This part joins the two tubes of a mop's telescopic pole, clamps them at any length and serves as the lower hand's grip. The datum is the lower end of a lock nut that is screwed over it. The nut is 43.5 mm long. Inside it has a cone, 24.0 mm across at 10 mm and widening by 0.2 mm per millimetre, and four turns of right-hand thread of 3 mm pitch, 0.66 mm deep in a 27.4 mm bore, between 27 and 39 mm. The inner tube, 22.2 mm, slides right through. The outer tube, 25.4 mm, starts at 52.5 mm and must stay fixed; its end is rolled in to 24.4 mm across over the last 2 mm, and it has a bead 5 mm wide and 0.9 mm deep, centred 8 mm from its end. The clamp should hold 100 N along the pole. Everything gets wet. 200,000 a year.

Clamp, thread and grip can be one moulding if the plastic is tough and bends well, so I use polypropylene. At the lower end, two crossed slits 1.5 mm wide make four fingers 13 mm long. Their outside is a cone, 24.1 to 25.3 mm across over 6 mm, and the nut's cone presses them on the inner tube.

Above the thread, a short land with 0.1 mm of play all round guides the inner tube. It lies right below the outer tube's end, which rests on the shoulder there.

The outer tube sits 83 mm deep. The bore is drafted, so it grips only on two short lands, with 0.09 mm of interference, and a 0.5 mm ring snaps into the tube's bead. The ring is low enough to be stripped off the core once the split halves have opened. The upper land and the inner tube's land must be stripped too, since they stand 0.64 and 0.43 mm proud of the bore below them. The upper one stretches most, by 5%, about as much as a bottle cap's thread.

The grip is 29.6 mm across, with shallow rings, thumb dimples and a small flange at the top.

The part in FreeCAD (millimetres):

```python
"""Sleeve."""

from math import radians, tan
import FreeCAD as App
import Part
from FreeCAD import Vector

DRAFT = 1
DEEP_DRAFT = 0.6
INNER_D = 22.225
OUTER_D = 25.4
NUT_L = 43.5
THREAD_D, THREAD_DEEP, THREAD_PLAY, PITCH, TURNS, THREAD_FROM, THREAD_START = 27, 0.66, 0.15, 3, 4, 24, 30
COLLET_FROM, CONE_L, CONE_D, COLLET_D, SLIT, SQUEEZE = 10, 6, 24.1, 25.3, 1.5, 0.04
GRIP_D = 29.6
SLEEVE_L = 135.5
SLEEVE_RINGS = (55, 64, 129)
SLEEVE_DIMPLES = (79.5, 102.5)
DIMPLE = 0.8
DIMPLE_R = 35
SLEEVE_SEAT = 52.5
LAND = 2.8
BEAD_AT = 8
BEAD_W = 5
CATCH_H = 0.5


def slope(length, angle=DEEP_DRAFT):
    return length * tan(radians(angle))


def pad(x, y, z, length, width, height, taper=DRAFT):
    """A drafted bar that stands at (x, y, z)."""
    a, b, s = length / 2, width / 2, slope(height, taper)
    bar = Part.makeWedge(-a, 0, -b, s - b, s - a, a, height, b, b - s, a - s)
    return bar.rotated(Vector(0, 0, 0), Vector(1, 0, 0), 90).translated(Vector(x, y, z))


def turned(profile):
    """A body of revolution about z through (radius, z)."""
    points = [Vector(x, 0, z) for x, z in profile]
    face = Part.Face(Part.makePolygon(points + points[:1]))
    return face.revolve(Vector(0, 0, 0), Vector(0, 0, 1), 360)


def thread_radius(z):
    """The radius of the nut's drafted bore, on which its thread stands."""
    return THREAD_D / 2 + THREAD_PLAY + slope(z - THREAD_FROM, DRAFT)


def thread(k, turns, play=0):
    """The nut's right-hand thread from turn k on, shallow enough to strip off its core like a bottle cap's."""
    z = THREAD_FROM + k * PITCH
    r = thread_radius(z)
    helix = Part.makeHelix(PITCH, turns * PITCH, r, DRAFT)
    profile = [(0.3, -1 - play), (0.3, 1.1 + play), (0.04 - THREAD_DEEP - play, 0.25 + play), (-THREAD_DEEP - play, -0.25 - play)]
    points = [Vector(r + x, 0, y) for x, y in profile]
    wire = Part.makePolygon(points + points[:1])
    ridge = Part.Wire(helix).makePipeShell([wire], True, True)
    return ridge.translated(Vector(0, 0, z)).rotated(Vector(0, 0, 0), Vector(0, 0, 1), THREAD_START)


def dimple_wheel(z):
    """A wheel with a round rim that sinks a thumb dimple at height z."""
    y = DIMPLE - GRIP_D / 2 - DIMPLE_R
    hub = y - DIMPLE_R + 7
    start, top, end = Vector(-7, hub, z), Vector(0, hub - 7, z), Vector(7, hub, z)
    rim = Part.Wire([Part.Arc(start, top, end).toShape(), Part.LineSegment(end, start).toShape()])
    return Part.Face(rim).revolve(Vector(0, y, z), Vector(1, 0, 0), 360)


def hand_grip(rings, dimples):
    """The rings and thumb dimples that are sunk into a grip."""
    marks = [Part.makeTorus(GRIP_D / 2 + 0.4, 0.8, Vector(0, 0, z), Vector(0, 0, 1)) for z in rings]
    marks += [dimple_wheel(z) for z in dimples]
    return marks


def tube_seat(depth, taper):
    """A drafted bore for the outer tube, from its floor: it grips at both ends, and a ring snaps into the tube's bead."""
    seat, edge = OUTER_D / 2 - 0.045, BEAD_AT - BEAD_W / 2 + 0.1
    ring = [(seat + slope(LAND, DRAFT), edge), (OUTER_D / 2 - CATCH_H, edge + 0.5), (OUTER_D / 2 - CATCH_H + 0.1, edge + 1.5), (seat, edge + BEAD_W - 0.5)]
    mouth = [(seat + slope(depth - BEAD_AT - BEAD_W - LAND, taper), depth - LAND - 3), (seat, depth - LAND - 0.5), (seat + slope(LAND, DRAFT), depth - 0.5), (seat + 0.4, depth)]
    return turned([(0, 0), (seat - 0.3, 0), (seat, edge - LAND), *ring, *mouth, (0, depth)])


def sleeve_bore():
    """The jaws, then a drafted bore with a land on which the inner tube bears, right at the outer tube's end."""
    r, back = INNER_D / 2, COLLET_FROM + CONE_L
    jaws = [(0, COLLET_FROM), (r - SQUEEZE, COLLET_FROM), (r - SQUEEZE + slope(LAND, DRAFT), COLLET_FROM + LAND), (r + 0.15, back)]
    land = [(r + 0.15 + slope(SLEEVE_SEAT - back), SLEEVE_SEAT - LAND - 2), (r + 0.1, SLEEVE_SEAT - LAND), (r + 0.1 + slope(LAND, DRAFT), SLEEVE_SEAT - 0.3), (r + 0.4, SLEEVE_SEAT)]
    seat = tube_seat(SLEEVE_L - SLEEVE_SEAT, 0.55).translated(Vector(0, 0, SLEEVE_SEAT))
    return turned(jaws + land + [(0, SLEEVE_SEAT)]).fuse(seat)


def collet_slits():
    slit = pad(0, 0, COLLET_FROM, GRIP_D, SLIT, THREAD_FROM - COLLET_FROM - 1)
    return slit.fuse(slit.rotated(Vector(0, 0, 0), Vector(0, 0, 1), 90))


r = GRIP_D / 2
collet = [(0, COLLET_FROM), (CONE_D / 2, COLLET_FROM), (COLLET_D / 2, COLLET_FROM + CONE_L), (COLLET_D / 2 + slope(THREAD_FROM - COLLET_FROM - CONE_L, DRAFT), THREAD_FROM)]
neck = [(thread_radius(z) - THREAD_PLAY, z) for z in (THREAD_FROM + 1, NUT_L)] + [(THREAD_D / 2, NUT_L + 7), (r, NUT_L + 8.5)]
flange = [(r, SLEEVE_L - 3.5), (r + 0.7, SLEEVE_L - 2.5), (r + 0.7, SLEEVE_L - 0.5), (r - 0.2, SLEEVE_L), (0, SLEEVE_L)]
sleeve = (
    turned(collet + neck + flange)
    .cut(thread(-1, TURNS + 3, THREAD_PLAY))
    .cut(sleeve_bore())
    .cut(collet_slits())
    .cut(hand_grip(SLEEVE_RINGS, SLEEVE_DIMPLES))
)

result = sleeve
Part.show(result)
```
